- The pinion that takes a joint motor's torque into its planetary reducer.
- Datum: the end of the rotor's hollow hub, 16.6 mm across; heights run toward the gears.
- The hub's bore is 13 mm from 0 to -4.8 mm, then 12.4 mm down to -12 mm. A ball bearing sits on the hub from -10.5 to -5.5 mm, and its fit mustn't change.
- Three planets of 33 teeth, module 0.6, 20° pressure angle, run 18 mm from the axis; their teeth fill 0.5 to 5 mm.
- A 9.99 mm tube passes through the middle at another speed.
- A bronze thrust washer turns at 5.2 mm.
- Peak torque 9.6 N m, reversing; 2,000 rpm loaded. Grease.
- 1,500 a year.

A centre distance of 18 mm and module 0.6 leave 27 teeth for the sun. The tube calls for a 10.4 mm bore, and 2.1 mm of wall remains under the tooth roots.

There is no room for a key, so the shank is knurled and pressed into the hub. The knurl lies from -4 to -1 mm, beyond the bearing, so it can't swell the bearing's seat. Under the bearing the shank is a ground 12.39 mm pilot, a slip fit that only centres. At the peak the 13 mm neck sees about 37 MPa of shear.

The gear is turned, knurled and hobbed in 16MnCr5, then case-hardened for the reversing tooth load. The shank is smaller than the 14.7 mm root circle, so the hob runs out freely, and the teeth's ends form the shoulder against the hub. The far face is ground, as the washer may run on it; 0.15 mm of play remains there.

The part in CadQuery (millimetres):

```python
"""Input sun. Its shank is knurled between the heights KNURL_Z, clear of the bearing, and pressed into the rotor hub. The knurl isn't drawn.
The constants give heights in the whole product, where the brief's datum, the hub's end, is at SUN_SEAT_Z = 37.5.
The solid's own z = 0 is the free end of the shank, 11.5 below that datum; z runs toward the gears."""

from math import acos, cos, degrees, dist, pi, radians, sin, tan
import cadquery as cq

EDGE = 0.3
PRESS = 0.02
SLIDE = 0.01
SUN_PLAY = (0.15, 0.1)
INPUT_CARRIER_Z = 42.9
SUN_WASHER = (10, 15, 0.5)
WASHER_RECESS = 0.3
WASHER_PROUD = SUN_WASHER[2] - WASHER_RECESS
PRESSURE_ANGLE = 20
INPUT_MODULE = 0.6
INPUT_TEETH = (27, 33, 93)
INPUT_BACKLASH = 0.02
INPUT_SUN_TOP = INPUT_CARRIER_Z - WASHER_PROUD - SUN_PLAY[0]
SHANK_D, SHANK_Z, SUN_SEAT_Z = 12.4, 26, 37.5  # a slip fit under the front rotor bearing
KNURL_D, KNURL_Z = 13, (33.5, 36.5)
BORE_D = 10.4


def polar(r, angle):
    return r * cos(radians(angle)), r * sin(radians(angle))


def half_tooth(module, teeth, r, thinner):
    """Half the angle that an involute tooth spans at radius r."""
    pitch_r, alpha = module * teeth / 2, radians(PRESSURE_ANGLE)
    at_r = acos(min(1, pitch_r * cos(alpha) / r))
    return degrees((pi * module / 2 - thinner) / (2 * pitch_r) + tan(alpha) - alpha - tan(at_r) + at_r)


def flank(module, teeth, root_r, tip_r, thinner, root_fillet):
    """(radius, angle) along one flank of the tooth on +x, from root to tip."""
    start_r = max(root_r + root_fillet, module * teeth / 2 * cos(radians(PRESSURE_ANGLE)))
    involute = [(r, half_tooth(module, teeth, r, thinner)) for r in (start_r + (tip_r - start_r) * f for f in (0, 0.4, 1))]
    return [(root_r, involute[0][1] + degrees(0.7 * root_fillet / root_r))] + involute


def toothed(module, teeth, root_r, tip_r, thinner, root_fillet):
    """The outline of a disc with involute teeth, the first on +x."""
    side, step = flank(module, teeth, root_r, tip_r, thinner, root_fillet), 360 / teeth
    fillet_r = dist(polar(*side[0]), polar(*side[1]))
    wheel = cq.Workplane("XY").moveTo(*polar(root_r, -side[0][1]))
    for k in range(teeth):
        _, start, middle, tip = [polar(r, k * step - a) for r, a in side]
        wheel = wheel.radiusArc(start, fillet_r).threePointArc(middle, tip)
        root, start, middle, tip = [polar(r, k * step + a) for r, a in side]
        wheel = wheel.lineTo(*tip).threePointArc(middle, start).radiusArc(root, fillet_r)
        wheel = wheel.lineTo(*polar(root_r, (k + 1) * step - side[0][1]))
    return wheel.close()


def spur(module, teeth, backlash):
    return toothed(module, teeth, module * (teeth / 2 - 1.25), module * (teeth / 2 + 1.1), backlash, 0.4 * module)


shank_d, knurl_d = SHANK_D - SLIDE, KNURL_D + PRESS
knurl_start = KNURL_Z[0] - 0.5

shank = cq.Workplane("XY").circle(shank_d / 2).extrude(knurl_start - SHANK_Z)
knurl = (
    cq.Workplane("XY", origin=(0, 0, knurl_start - SHANK_Z))
    .circle(knurl_d / 2)
    .extrude(SUN_SEAT_Z - knurl_start)
    .faces("<Z").edges().chamfer(0.6 * (knurl_d - shank_d) / 2)
)
head = (
    cq.Workplane("XY", origin=(0, 0, SUN_SEAT_Z - SHANK_Z))
    .circle(INPUT_MODULE * (INPUT_TEETH[0] + 2) / 2)
    .extrude(INPUT_SUN_TOP - SUN_SEAT_Z)
    .faces("<Z").edges().chamfer(EDGE)
)
bore = cq.Workplane("XY").circle(BORE_D / 2).extrude(INPUT_SUN_TOP - SHANK_Z)

blank = (
    shank.union(knurl).union(head)
    .cut(bore)
    .faces("<Z or >Z").edges().chamfer(EDGE)
)
teeth = spur(INPUT_MODULE, INPUT_TEETH[0], INPUT_BACKLASH).extrude(INPUT_SUN_TOP - SHANK_Z)

result = blank.intersect(teeth)
```
